Hand lever that clamps a grooved hose adapter into a socket. Datum: pivot axis, arm shut, x away from the pipe, z towards the socket mouth, in mm.

- Turns on a 6.44 pin between ears 10.6 apart. The ears reach x 7.5.
- Shut, it holds the adapter's groove (arc radius 11.1, centre at 0.05, 1.07, lip at x -5.8) against 3,500 N, outward and mouthward at 45°. This load must keep it shut.
- Lifted, it leaves the 54 bore (axis at x -32.5) clear. The rim reaches x -0.25, z 11.5 to 18.5.
- Stops on the outer face of a body bar: x 3.7 to 7.5, z -18.8 to -12.5, its top outer edge rounded to 2.
- Guides a latch plunger along z, 5.5 wide, x -0.5 to 11, with a collar 8 x 3.25 x 24 on its outer edge, top at z -24. Travel 4. A 2 mm pin crosses at (4, -42).
- Gloved hand: 150 N, 60 from the pivot.
- Salt air; 40,000 a year.

The clamp is an eccentric: a 7.7 mm radius centred 2.7 mm from the pivot. Shut, it has passed its high point by 26°, and the thrust runs 0.7 mm to the closing side of the pin, so 3,500 N gives about 2.5 N·m that holds the arm in. The thinnest metal round the pin hole, about 1.8 mm, is on the side away from the thrust.

I investment cast the arm in 316 stainless steel for the salt air and the deep pocket. Cam face and holes are then cut in one set-up, which keeps the throw true.

The neck is 10 mm wide and 7.1 mm deep at its thinnest. A hand's 150 N bends it to about 88 MPa. Below it a notch takes in the body's bar.

The plunger runs in a T-slot, open at both ends for the casting core. The wide part ends 2 mm short of the notch, which leaves a flange for the collar to stop on. The back widens to 16 mm and runs on as a thumb tongue, 70 mm from the pivot.

The part in CadQuery (millimetres):

```python
"""Cam arm."""

from math import acos, atan2, cos, degrees, hypot, radians, sin
import cadquery as cq

EDGE = 0.5
CORNER = 0.8
BLEND = 1.5
PIVOT_X = 32.5
PIVOT_D = 6.5
CATCH_X = 40
CAM_R, CAM_THROW, CAM_ANGLE = 7.7, 2.7, 30  # passes the groove's lip, and shuts 26 degrees past its high point
CAM_AT = (-CAM_THROW * cos(radians(CAM_ANGLE)), -CAM_THROW * sin(radians(CAM_ANGLE)))
NECK_W, NECK_L, NECK_DEPTH, NECK_FLARE, NECK_ANGLE = 10, 20.3, 8, 2, 50
NOTCH_X, NOTCH_Z, NOTCH_R = CATCH_X - PIVOT_X, -11.5, 3
BOX_X, BOX_Z, BOX_W, BOX_L = -0.5, -22, 12, 28
BACK_X, BACK_W, BACK_T, BACK_R, KNEE_Z, TIP_Z = 19, 16, 5.5, 3, -17, -70
PLUNGER_W, PLUNGER_H = 5.5, 11.5
PLAY = 0.25
COLLAR_W = 8
FLANGE_T = 2
RETAINER_D, RETAINER_X, RETAINER_Z = 2, 4.5, -20  # grooved pin to ISO 8745, driven flush
CHANNEL_W, CHANNEL_DEPTH = PLUNGER_W + 2 * PLAY, PLUNGER_H + PLAY
COLLAR_T = BOX_X + PLUNGER_H - NOTCH_X - PLAY
COLLAR_X = PLUNGER_H - COLLAR_T / 2


def tangent(x, z, side):
    """The angle on the cam at which a flat from this point runs into it."""
    dx, dz = x - CAM_AT[0], z - CAM_AT[1]
    return degrees(atan2(dz, dx) + side * acos(CAM_R / hypot(dx, dz))) % 360


def on_cam(angle):
    """The point on the cam at this angle."""
    return (CAM_AT[0] + CAM_R * cos(radians(angle)), CAM_AT[1] + CAM_R * sin(radians(angle)))


CAM_FROM, CAM_TO = tangent(BACK_X, KNEE_Z, 1), tangent(0, NOTCH_Z, -1)

neck_top = cq.Plane(
    origin=(BACK_X, 0, KNEE_Z),
    xDir=(0, 1, 0),
    normal=(cos(radians(CAM_FROM)), 0, sin(radians(CAM_FROM))),
)
back = (
    cq.Workplane("XY", origin=(BACK_X - BACK_T / 2, 0, TIP_Z))
    .box(BACK_T, BACK_W, NOTCH_Z - TIP_Z, centered=(True, True, False))
    .edges("not (<X or >Z)")
    .fillet(BACK_R)
    .edges("<X exc >Z")
    .fillet(BLEND)
)

# handle: the latch box under a wider back, which runs on as a thumb tongue
arm = (
    cq.Workplane("XZ")
    .polyline([
        (BOX_X, BOX_Z), (BOX_X, BOX_Z - BOX_L), (BACK_X - BACK_R, BOX_Z - BOX_L), (BACK_X - BACK_R, NOTCH_Z),
        (NOTCH_X, NOTCH_Z), (NOTCH_X, BOX_Z),
    ])
    .close()
    .extrude(BOX_W / 2, both=True)
    .edges("|Y")
    .fillet(CORNER)
    .faces("<Y or >Y")
    .edges()
    .fillet(EDGE)
    .union(back)
)

# shoulders, which flare from the neck
shoulders = (
    cq.Workplane("XY")
    .transformed(rotate=(0, NECK_ANGLE, 0))
    .workplane(offset=-NECK_DEPTH)
    .polyline([
        (0, -BACK_W / 2), (NECK_L + NECK_FLARE, -BACK_W / 2), (NECK_L, -NECK_W / 2),
        (NECK_L, NECK_W / 2), (NECK_L + NECK_FLARE, BACK_W / 2), (0, BACK_W / 2),
    ])
    .close()
    .extrude(NECK_L)
)
above_neck = cq.Workplane(neck_top).rect(2 * BACK_X, 2 * BACK_X).extrude(BACK_X)
arm = arm.cut(shoulders).cut(above_neck)

# cam and neck
neck = (
    cq.Workplane("XZ")
    .moveTo(*on_cam(CAM_FROM))
    .threePointArc(on_cam((CAM_FROM + CAM_TO) / 2), on_cam(CAM_TO))
    .lineTo(0, NOTCH_Z)
    .lineTo(NOTCH_X, NOTCH_Z)
    .lineTo(NOTCH_X, BOX_Z)
    .lineTo(BACK_X, KNEE_Z)
    .close()
    .extrude(NECK_W / 2, both=True)
    .edges(cq.selectors.BoxSelector((-1, -1, NOTCH_Z - EDGE), (NOTCH_X + 1, 1, NOTCH_Z + EDGE)))
    .fillet(NOTCH_R)
)
arm = (
    arm.union(neck)
    .faces(cq.selectors.DirectionSelector(neck_top.zDir))
    .edges("not <X")
    .fillet(CORNER)
)

# T-slot for the plunger, open toward the body
channel = cq.Workplane("XY", origin=(BOX_X, 0, BOX_Z - BOX_L)).box(
    CHANNEL_DEPTH, CHANNEL_W, BOX_L + CORNER, centered=(False, True, False)
)
collar = (
    cq.Workplane("XY", origin=(BOX_X + COLLAR_X, 0, BOX_Z - BOX_L))
    .box(COLLAR_T + 2 * PLAY, COLLAR_W + 2 * PLAY, BOX_L - FLANGE_T, centered=(True, True, False))
    .edges("|Z")
    .fillet(EDGE)
)
arm = arm.cut(channel).cut(collar)

# holes for the pivot pin and the retaining pin
pins = (
    cq.Workplane("XZ")
    .circle(PIVOT_D / 2)
    .moveTo(BOX_X + RETAINER_X, BOX_Z + RETAINER_Z)
    .circle(RETAINER_D / 2)
    .extrude(BOX_W / 2, both=True)
)

result = arm.cut(pins)
```
